An electrical cabinet of about 40 kg hangs by its back on a beam. The back is only 1.5 mm sheet, and the screws must not dent or tear it. This part goes inside, under one pair of screws.

Datum: the point midway between the two screws, on the inner face of the back.

- Screws: M8, 25 mm above and 25 mm below the datum
- Pull on the upper screw: about 400 N
- A mounting panel stands 14.5 mm in front of the sheet; the screw heads, 4.4 mm high, must fit behind it
- The panel's round standoffs, 14 mm across, are 25 mm to one side of the datum, one 165 mm below it and one 285 mm above
- 50 a year

The sheet is strong enough to hold 400 N but too limp to spread it. A flat strip of 4 mm S235 is (4 / 1.5)³ = 19 times as stiff as the back for the same width, so the pull reaches a large area instead of a ring under the screw head.

The strip is 60 mm wide and 300 mm long. Its lower end stops 8 mm above the lower standoff. With the screw head it stands 8.4 mm off the sheet, which fits behind the panel.

It is laser-cut with two 9 mm holes, 50 mm apart, and 5 mm corner radii. Stitch welds hold it to the back, since a continuous seam would warp thin sheet. It is powder-coated together with the case.

The model, in OpenSCAD:

```openscad
// Cabinet stiffener. Is stitch-welded inside the case's back, and spreads the pull of two screws over the thin sheet.

$fn = 96;

CLEAR_M8 = 9;  // clearance hole
CABINET_BOLT_Z = 25;
// inside the back, under each pair of the cabinet's screws
STIFFENER_W = 60;
STIFFENER_L = 300;
STIFFENER_T = 4;
CORNER_R = 5;
eps = 0.01;

module oblong(size, radius) {
    offset(r = radius)
        offset(delta = -radius)
            square(size, center = true);
}

// Extrudes a profile in y and z along x.
module prism_x(from, to) {
    rotate([90, 0, 90])
        translate([0, 0, from])
            linear_extrude(height = to - from)
                children();
}

difference() {
    prism_x(0, STIFFENER_T)
        oblong([STIFFENER_W, STIFFENER_L], CORNER_R);

    prism_x(-eps, STIFFENER_T + eps)
        for (z = [-CABINET_BOLT_Z, CABINET_BOLT_Z])
            translate([0, z])
                circle(d = CLEAR_M8);
}
```
